At each end of a desk globe's axle, an ornamental cap nut closes the joint and is the last thing the eye meets. It seats on the flat end of a brass-plated arm, 12 x 8 mm, whose 4.2 mm bore opens to 5.2 mm at the face. The axle's M3 x 0.5 tip ends 5.25 mm outside that face before tightening and 5.5 mm beyond its own shoulder, on which the nut must finally lock. The seat carries up to 53 N. It is tightened by hand, indoors, and has to match brass fittings. Two go on each globe, 40,000 a year.

Solid brass matches the fittings and needs no plating. The shape is round throughout, so it is drilled, tapped and form-turned from bar, with a second chucking for the top.

A collar 8.4 mm across and 2.2 mm high covers the bore's 5.2 mm mouth and bears on the ring outside it. Above it a neck leads to a ball, also 8.4 mm wide, which gives the fingers a grip. The total height is 10 mm.

The thread is blind, so the axle's end is hidden. It is tapped 7.2 mm deep for the 5.5 mm tip, so the nut reaches the shoulder before the tip runs out of thread. The drill goes to 8 mm, and about 1.5 mm of brass remains above its point.

The neck is the thin place. A 35 degree slope and a 0.6 mm radius keep more than 0.7 mm of wall outside the thread and let a round-nosed tool in.

CAD program (CadQuery, mm):

```python
"""Finial."""

from math import cos, radians, sin, sqrt, tan
import cadquery as cq

TIP_D = 3
TIP_PITCH = 0.5
FINIAL_H, FINIAL_D, COLLAR_H, COLLAR_EDGE = 10, 8.4, 2.2, 0.3
BALL_R, NECK_R, NECK_SLOPE = 3.4, 0.6, 35
FINIAL_HOLE = 8


def drilled(d, pitch, depth):
    """Half section of a blind tapped hole that rises from z = 0, with the drill's point."""
    core = (d - pitch) / 2
    return [(0, 0), (d / 2, 0), (d / 2, depth), (core, depth), (0, depth + core * tan(radians(20)))]


r = FINIAL_D / 2
slope = radians(NECK_SLOPE)

# the ball is a little wider than high
ball_x, ball_z = r - BALL_R, FINIAL_H - BALL_R

# centre of the neck's fillet, which touches the collar's cone and the ball
ball_height = (ball_z - COLLAR_H - (r - ball_x) * tan(slope)) * cos(slope)
across = NECK_R - ball_height
along = sqrt((BALL_R + NECK_R) ** 2 - across**2)
neck_x = ball_x + along * cos(slope) + across * sin(slope)
neck_z = ball_z - along * sin(slope) + across * cos(slope)

neck_start = (neck_x - NECK_R * sin(slope), neck_z - NECK_R * cos(slope))
ratio = BALL_R / (BALL_R + NECK_R)
neck_end = (ball_x + (neck_x - ball_x) * ratio, ball_z + (neck_z - ball_z) * ratio)

finial = (
    cq.Workplane("XZ")
    .moveTo(0, 0)
    .lineTo(r, 0)
    .lineTo(r, COLLAR_H)
    .lineTo(*neck_start)
    .tangentArcPoint(neck_end, relative=False)
    .threePointArc((r, ball_z), (ball_x, FINIAL_H))
    .lineTo(0, FINIAL_H)
    .close()
    .revolve(360, (0, 0), (0, 1))
    .edges("%CIRCLE")
    .edges(cq.selectors.RadiusNthSelector(-1))
    .fillet(COLLAR_EDGE)
)

hole = (
    cq.Workplane("XZ")
    .polyline(drilled(TIP_D, TIP_PITCH, FINIAL_HOLE))
    .close()
    .revolve(360, (0, 0), (0, 1))
)

result = finial.cut(hole)
```
